On a toy car this piece is the left door; on a toy robot it turns on the forearm as a guard. Datum: its pivot axis at the end face of the post; mm.

1. Both posts are 11.6 across with an 8.4 bore. The car's stands 2.7 from its boss, the robot's 4.5.
2. A toy screw holds it: hexagon head 13.5 across flats, 8 high, on a 10.4 bearing face; clamp 64 N.
3. On the car, 40 mm wheels turn 40 ahead of the pivot and 39 behind it, level with it. The table is 20 below. The cabin's rim lies 28.3 above the pivot, and the nose ends 38 ahead of it.
4. On the robot, a shoulder wheel passes up to 1 outward of the post's end. Apart from the pivot's hub, nothing may reach it.
5. The guard turns all round and stays where it is put.
6. No edge may catch a child's fingers; pull 67 N.

Make 100,000 a year.

As a door, the outline is given by two wheels, the nose and the cabin. Its ends are cut as arches that stay about 1 mm or more outside the wheels, and its top ends about 1 mm under the cabin, which leaves a panel some 63 mm long and 43 mm high. The sill ends about 4 mm above the table.

The skin is 1.7 mm of ABS with a rim 2.5 mm deep, which stiffens the panel and hides its thin edge. It bulges about 8 mm outward of the post's end at the pivot, but curls in to about 4 mm at the top rear corner. There the rim ends about 1.5 mm outward, which leaves about 0.5 mm to the shoulder wheel; a rim 3 mm deep would end just where the wheel may pass. Outline corners are rounded to 1.2 mm. The long outer edges of skin and rim have a radius of 0.5 mm, as a child's fingers would feel them sharp. The rim's inner edge, 0.8 mm above the skin's back, is drawn sharp, but is moulded with the same radius: there the mould's core is milled with a cutter of 0.5 mm corner radius.

At the pivot, a socket 2.5 mm deep fits over either post; the shorter one leaves 0.2 mm to its boss. A 2 mm web lies between post and screw head, and friction on it keeps the guard in place. The head sits in a cup 17.2 mm across, so it stands only about 2 mm proud of the skin.

Handle and crease are shallow relief, moulded in the same pull.

The part in CadQuery (millimetres):

```python
"""Left guard. The pivot's axis is x, which runs outward; the post's end face lies in x = 95. On the car, y runs to the rear and z up."""

import math
import cadquery as cq

SIDE = "YZ"
WALL = 1.5
RIB = 1.2
LINE = 0.9
LINE_DEPTH = 0.4
BORE_D = 8.4
SOCKET_D = 11.9
CUP_D = 17.6
GUARD_SEAT = 95
GUARD_SOCKET = 2.5
GUARD_LEVELS, GUARD_ROWS = (-19, 0, 13, 30), [(-42, 104, 106, 106, 102), (-2, 101, 103, 102.4, 98.8), (38, 99.6, 101, 100.8, 98.8)]
GUARD_FRONT_ARCH, GUARD_NOSE = [(-12, -15.7), (-14, -1), (-21, 12), (-37.5, 21)], [(-34, 24), (-33, 27.4)]
GUARD_TOP, GUARD_REAR_ARCH, GUARD_RIM = [(-33, 27.4), (-3, 24), (24, 27.2)], [(27.5, 21.5), (17.6, 4), (20.5, -15.5)], 2.5
GUARD_HANDLE, GUARD_CREASE, GUARD_CORNER, GUARD_EDGE = [(-17, 17.5), (-9, 17.5)], [(-15, 11.8), (6, 12.6), (19, 21)], 1.2, 0.5


def inset(points, by):
    """The outline with its edges moved inward, all alike."""
    edges = list(zip(points, points[1:] + points[:1]))
    turn = math.copysign(1, sum(p[0] * q[1] - q[0] * p[1] for p, q in edges))
    lines = []
    for p, q in edges:
        a, b = turn * (p[1] - q[1]) / math.dist(p, q), turn * (q[0] - p[0]) / math.dist(p, q)
        lines.append((a, b, a * p[0] + b * p[1] + by))
    return [((c * e - b * f) / (a * e - b * d), (a * f - c * d) / (a * e - b * d)) for (a, b, c), (d, e, f) in zip(lines[-1:] + lines, lines)]


def stroke(points, width=LINE):
    """The outline of a line of that width."""
    ways = [(cq.Vector(*q) - cq.Vector(*p)).normalized() for p, q in zip(points, points[1:])]
    sides = [(a + b).cross(cq.Vector(0, 0, 1)) * (width / 2 / (1 + a.dot(b))) for a, b in zip(ways[:1] + ways, ways + ways[-1:])]
    return [(u + s.x, v + s.y) for (u, v), s in zip(points, sides)] + [(u - s.x, v - s.y) for (u, v), s in zip(points, sides)][::-1]


def prism(points, start, end):
    return cq.Workplane(SIDE, origin=(start, 0, 0)).polyline(points).close().extrude(end - start)


def turned(profile):
    """A (radius, height) profile revolved about the pivot's axis."""
    return cq.Workplane("ZX").polyline(profile).close().revolve(360, (0, 0, 0), (0, 1, 0))


def door(by, corner=0.0):
    """The door's outline between its two wheel arches, with draft and rounded corners."""
    corners = [*GUARD_FRONT_ARCH, *GUARD_NOSE[:1], *GUARD_TOP, *GUARD_REAR_ARCH]
    sections = []
    for x, more in ((80, 0), (110, 2.1)):
        p = inset(corners, by + more)
        slab = (
            cq.Workplane(SIDE, origin=(x, 0, 0))
            .spline(p[:4])
            .lineTo(*p[4])
            .lineTo(*p[5])
            .spline(p[6:8], includeCurrent=True)
            .lineTo(*p[8])
            .spline(p[9:], includeCurrent=True)
            .close()
            .extrude(1)
        )
        if corner:
            slab = slab.edges("|X").fillet(corner)
        sections.append(slab.faces("<X").wires().val())
    return cq.Workplane(obj=cq.Solid.makeLoft(sections, True))


def make_left_guard():
    """The car's door, between its two wheel arches, on the forearm's post."""
    sections = [
        cq.Workplane("XZ", origin=(0, y, 0))
        .spline(list(zip(xs, GUARD_LEVELS)))
        .lineTo(70, GUARD_LEVELS[-1])
        .lineTo(70, GUARD_LEVELS[0])
        .close()
        .val()
        for y, *xs in GUARD_ROWS
    ]
    skin = cq.Workplane(obj=cq.Solid.makeLoft(sections))

    def back(depth):
        return skin.translate((-depth, 0, 0))

    guard = door(-1.3, GUARD_CORNER).intersect(skin).cut(back(GUARD_RIM))
    # The long edges bound the two largest faces. The rim's inner edge gets its radius from the cutter of the mould's core
    guard = guard.faces().sort(lambda face: face.Area())[-2:].edges().fillet(GUARD_EDGE)
    guard = guard.cut(door(0.9).intersect(back(WALL + 0.2)))
    guard = guard.union(prism(stroke(GUARD_HANDLE, 2), 90, 110).intersect(back(-0.8)).cut(back(1)))
    guard = guard.union(prism(stroke(GUARD_CREASE), 90, 110).intersect(back(-LINE_DEPTH)).cut(back(1)))

    cup = CUP_D / 2
    socket_r, mouth = SOCKET_D / 2, GUARD_SEAT - GUARD_SOCKET
    post = turned([(0, mouth), (socket_r + RIB, mouth), (socket_r + RIB + 0.1, GUARD_SEAT), (cup + RIB, GUARD_SEAT), (cup + RIB + 0.3, 110),
                   (0, 110)])
    bore = turned([(0, 85), (socket_r + 0.1, 85), (socket_r, GUARD_SEAT), (BORE_D / 2, GUARD_SEAT), (BORE_D / 2, GUARD_SEAT + 2),
                   (cup - 0.2, GUARD_SEAT + 2), (cup + 0.2, 112), (0, 112)])
    return guard.union(post.intersect(back(1))).cut(bore)


result = make_left_guard()
```
